A wind generator's head stands on a yacht's stainless pole, and I need the piece between the two. The pole is 48.3 mm outside and 44.3 inside, sawn square. Round it closes an aluminium clamp in two halves: bore 58 mm, 64 mm deep from its mouth up to a flat roof, with 2 mm left open at the split when tight. Four screws draw the halves together.

Aluminium and stainless must not touch anywhere, the pole's end included. The head weighs about 7 kg and rests on that end. A gust pushes it sideways with 250 N, 160 mm above the clamp's mouth. A cable plug 36 mm across has to pass down through the middle into the pole. Salt water and strong sun are constant. We need 2,000 a year.

The piece has to insulate, grip and fill an odd gap, which suits rubber. EPDM stands sun and salt water, and it is pressed in a shut mould.

The gap between pole and clamp is (58 − 48.3) / 2 = 4.85 mm. I make the wall 5.5 mm, so the clamp squeezes it all round. The bore is 47 mm: it stretches onto the pole and stays there while the clamp is closed. At the mouth it opens to 49 mm over 2 mm, wider than the pole, to start it on.

The gust tilts the joint with 250 N × 128 mm = 32 N m about its middle, so the sleeve uses the whole 64 mm of depth. At the top a lip 3 mm thick turns inward over the pole's end and carries the head's weight. Its 41 mm opening reaches 1.6 mm past the tube's inner edge, so the cut end is covered, and still lets the 36 mm plug through.

CAD program (build123d, mm):

```python
"""Pole insert."""

from build123d import *

CLAMP_Z = -86
CLAMP_H = 74
CLAMP_ROOF = 10
CLAMP_BORE = 58
CLAMP_END_Z, ROOF_Z = CLAMP_Z - CLAMP_H, CLAMP_Z - CLAMP_ROOF
POLE_D = 48.3
INSERT_LIP = 3
INSERT_SQUEEZE = 1.3


def outline(corners, plane=Plane.XY):
    """A polygon; a third number rounds that corner."""
    with BuildSketch(plane) as sketch:
        Polygon(*[corner[:2] for corner in corners], align=None)
        for u, v, *radius in corners:
            if radius and radius[0]:
                fillet(sketch.vertices().sort_by_distance((u, v, 0))[0], radius[0])
    return sketch.sketch


def half_section(corners, zero=0):
    """Radius and height of what is revolved about Z; zero is the height of the piece's origin."""
    return outline([(r, z - zero, *rest) for r, z, *rest in corners], Plane.XZ)


outer, inner, top = CLAMP_BORE / 2, (POLE_D - INSERT_SQUEEZE) / 2, ROOF_Z - CLAMP_END_Z
with BuildPart() as part:
    revolve(half_section([
        (inner + 1, 0), (outer, 0), (outer, top, 1), (inner - INSERT_LIP, top), (inner - INSERT_LIP, top - INSERT_LIP),
        (inner, top - INSERT_LIP), (inner, 2)]), Axis.Z)

result = part.part
```
